The hub of a robot's upper arm is open on its outer side, where the reducer's screws and a grease nipple are reached. It needs a lid that keeps chips and coolant splashes off them.

Taking the hub's seat face and axis as datum: the opening is 236 mm across and the recess round the seat 275. At one side a lug hangs 6.5 mm over the recess, 43 above the seat; the recess is 290 wide from 32 up. Four M6 threads, 14 deep, lie on a 254 circle at 45° to the arm's length. The highest screw head inside is 63 below the seat. Nothing may stand proud of the lid round its rim, so that it wipes clean.

It turns with the arm, carries no working load, and gets the odd knock from a tool or an elbow. It comes off at each greasing. 20 a year.

A round lid, 20 a year: turned from a sawn disc, then drilled. Aluminium 6061-T6 does not rust under coolant and is light to hold in place while the screws go in.

The rim is 272 across, so it sits in the 275 recess with 1.5 mm all round. Raised by 32 and slid aside by 7, it passes the lug. It covers the 236 opening by 18 mm a side, which is where the four screws go. At 8 mm it is thick enough to sink M6 countersunk heads fully, and the rim stays flush.

The middle rises as a hollow dome, 178 across at its foot, 150 at its top and 33 high, with an 8 mm crown. That makes it stiffer against knocks than a flat 8 mm disc. The hollow is turned from behind, from 160 down to 140 across, to save weight. The inside needs no further relief, since the screw heads lie 63 mm lower.

The model, in OpenSCAD:

```openscad
// Shoulder cap.

$fn = 96;

CLEAR = 6.6;  // clearance hole for M6
EPS = 0.01;

CAP_D = 272;
CAP_SCREW_D = 6;
CAP_SCREW_PCD = 254;
CAP_SCREW_COUNT = 4;
CAP_SCREW_START = 45;
CAP_T = 8;

// (diameter, place along the axis)
SHOULDER_CAP = [
    [CAP_D - 1, 0], [CAP_D, 0.5], [CAP_D, CAP_T - 1], [CAP_D - 2, CAP_T], [178, CAP_T], [150, 33],
    [0, 33], [0, 25], [140, 25], [160, 0]
];

module circle_of(pcd, count, start = 0) {
    for (k = [0 : count - 1])
        rotate([0, 0, start + k * 360 / count])
            translate([pcd / 2, 0, 0])
                children();
}

// A profile of (diameter, place along the axis) revolved about z.
module turned(profile) {
    rotate_extrude($fn = 360)
        polygon([for (p = profile) [p[0] / 2, p[1]]]);
}

module sunk_hole(d, clear, thickness) {
    sink_r = 2.25 * d / 2;
    translate([0, 0, -1])
        cylinder(h = thickness + 2, d = clear);
    translate([0, 0, thickness - sink_r])
        cylinder(h = sink_r + EPS, r1 = 0, r2 = sink_r + EPS);
}

difference() {
    turned(SHOULDER_CAP);
    circle_of(CAP_SCREW_PCD, CAP_SCREW_COUNT, CAP_SCREW_START)
        sunk_hole(CAP_SCREW_D, CLEAR, CAP_T);
}
```
